- Fixed axle for one wheel of a 145 g robot; four a year.
- Datum: the outer face of a 2 mm aluminium bracket with a 3 mm bore. An M3 lock nut, 4 mm high, goes on behind it.
- Outboard, a collar, two 3 mm bore bearings and their spacer fill 0 to 12.8 mm. The axle must clamp this stack by the last bearing's inner ring, 4.1 mm across, without touching the shield.
- Beyond the stack it passes a turning 5.6 mm hole in the rim, and must end within 17 mm of the datum.
- The tyre meets the track 13.4 mm out and 13 mm below the axis, with up to 1.4 N upward and 0.7 N sideways.
- The outer end must be held while the nut is turned.

Bearings and nut both ask for 3 mm, and strength agrees. Even if the two loads add, 1.4 × 13.4 + 0.7 × 13 = 28 N mm gives only 11 MPa in a 3 mm shaft.

The journal is 2.99 mm, a sliding fit in the bearings. Its 19.3 mm length is the 12.8 mm stack, the 2 mm bracket, the 4 mm nut and 0.5 mm beyond it.

A 4 mm nose, 0.4 mm high, bears on the inner ring alone. The head behind it is 4.8 mm across and 3 mm high, so the rim's 5.6 mm hole turns round it with 0.4 mm to spare all round. A 2 mm hexagon socket holds it.

I turn it from free-cutting steel. The M3 end gets a centre hole, so that the tailstock supports the slender journal during the finishing cut. The socket is broached afterwards and the piece blackened against rust.

CAD program (CadQuery, mm):

```python
"""Axle. 3 g6 journal with a centred M3 end and a socket head.

z = 0 is the nose's seat on the last bearing, 12.8 mm outboard of the bracket's outer face; z points outward.
"""

import math
import cadquery as cq

LEAD_IN = 0.3
SPACER_D = 4.0
AXLE_D, AXLE_HEAD_D, AXLE_HEAD_H, AXLE_KEY, AXLE_KEY_DEPTH = 2.99, 4.8, 3.0, 2.0, 1.6
AXLE_L = 19.3
AXLE_CENTRE = 0.9
NOSE_L = 0.4


def half_section(*points):
    """The (radius, z) section of a round piece, to revolve about z."""
    return cq.Workplane("XZ").polyline(points).close()


AXLE_PROFILE = (  # radius, z: from the thread's end to the head; the nose bears on the inner ring only
    (AXLE_D / 2 - 0.35, -AXLE_L), (AXLE_D / 2, 0.35 - AXLE_L), (AXLE_D / 2, 0), (SPACER_D / 2, 0), (SPACER_D / 2, NOSE_L),
    (AXLE_HEAD_D / 2, NOSE_L), (AXLE_HEAD_D / 2, NOSE_L + AXLE_HEAD_H - LEAD_IN), (AXLE_HEAD_D / 2 - LEAD_IN, NOSE_L + AXLE_HEAD_H),
)

top = NOSE_L + AXLE_HEAD_H
key_r = AXLE_KEY / 2 / math.cos(math.radians(30))
key_corners = [(key_r * math.cos(math.radians(a)), key_r * math.sin(math.radians(a))) for a in range(0, 360, 60)]
key = cq.Workplane("XY", origin=(0, 0, top)).polyline(key_corners).close().extrude(-AXLE_KEY_DEPTH)

floor = top - AXLE_KEY_DEPTH - LEAD_IN
relief = half_section(
    (0, top), (0, floor - 0.3 * AXLE_KEY), (AXLE_KEY / 2 + 0.025, floor), (AXLE_KEY / 2 + 0.025, top)
).revolve(360, (0, 0, 0), (0, 1, 0))

axle = (
    half_section((0, AXLE_CENTRE - AXLE_L), (AXLE_CENTRE * math.tan(math.radians(30)), -AXLE_L), *AXLE_PROFILE, (0, top))
    .revolve(360, (0, 0, 0), (0, 1, 0))
    .cut(key)
    .cut(relief)
)

result = axle
```
